Please design the seal for a cable junction box on top of a machine that is hosed down. The same seal serves twice: between the box and the 2 mm sheet it stands on, and between the box and its 2 mm sheet lid.

The box is 116 x 56 outside with 4 mm corners, and its room is 104 x 36 with 6 mm corners. From the centre, M3 screws stand at x ±35, y ±23. Each passes a steel spacer, 6 mm outside and 2 mm high, which fixes the gap at 2 mm. The spacers should stay in place while the lid is off.

The sheets are thin and the screws 70 mm apart along the box, so the seal must not bow them. Temperature 0 to 40 °C. We need 200 a year.

Thin sheet between screws 70 mm apart can't press hard, so the seal has to be soft. I choose closed-cell EPDM sponge, 3 mm thick, which the spacers stop at 2 mm: a third of squeeze, whatever the screw's torque.

At about 0.06 MPa for that squeeze, the area of some 2,660 mm² pushes back with 160 N, or 40 N a screw. Solid rubber squeezed as far would push back many times harder and bow the lid between the screws.

The outline follows the box, with lands 6 mm wide at the ends and 10 along the sides. The screws are in the wide lands. Their holes are 6 mm, the size of the spacers, so the sponge holds them in place, with 2 mm of sponge left on either side. A simple knife cuts the whole shape from sheet.

The model, in FreeCAD:

```python
"""Junction gasket. Of soft closed-cell EPDM sponge, which the thin lid and the sheet under the box can squeeze all round; its holes hold the spacers that set its squeeze."""

import FreeCAD as App
import Part
from FreeCAD import Vector

SPONGE_T = 3
LIMITER_D = 6
JUNCTION_SIZE = (116, 56, 22)
JUNCTION_ROOM = (104, 36)
JUNCTION_SCREWS = [(sx * 35, sy * 23) for sx in (-1, 1) for sy in (-1, 1)]


def slab(length, width, radius, z0, z1):
    """A rounded rectangle, extruded along z."""
    box = Part.makeBox(length, width, z1 - z0, Vector(-length / 2, -width / 2, z0))
    uprights = [e for e in box.Edges if abs(e.CenterOfMass.z - (z0 + z1) / 2) < 1e-6]
    return box.makeFillet(radius, uprights)


def holes(points, d, depth):
    return [Part.makeCylinder(d / 2, depth, Vector(x, y, 0)) for x, y in points]


gasket = slab(*JUNCTION_SIZE[:2], 4, 0, SPONGE_T)
gasket = gasket.cut(slab(*JUNCTION_ROOM, 6, 0, SPONGE_T))
gasket = gasket.cut(holes(JUNCTION_SCREWS, LIMITER_D, SPONGE_T))

result = gasket
Part.show(result)
```
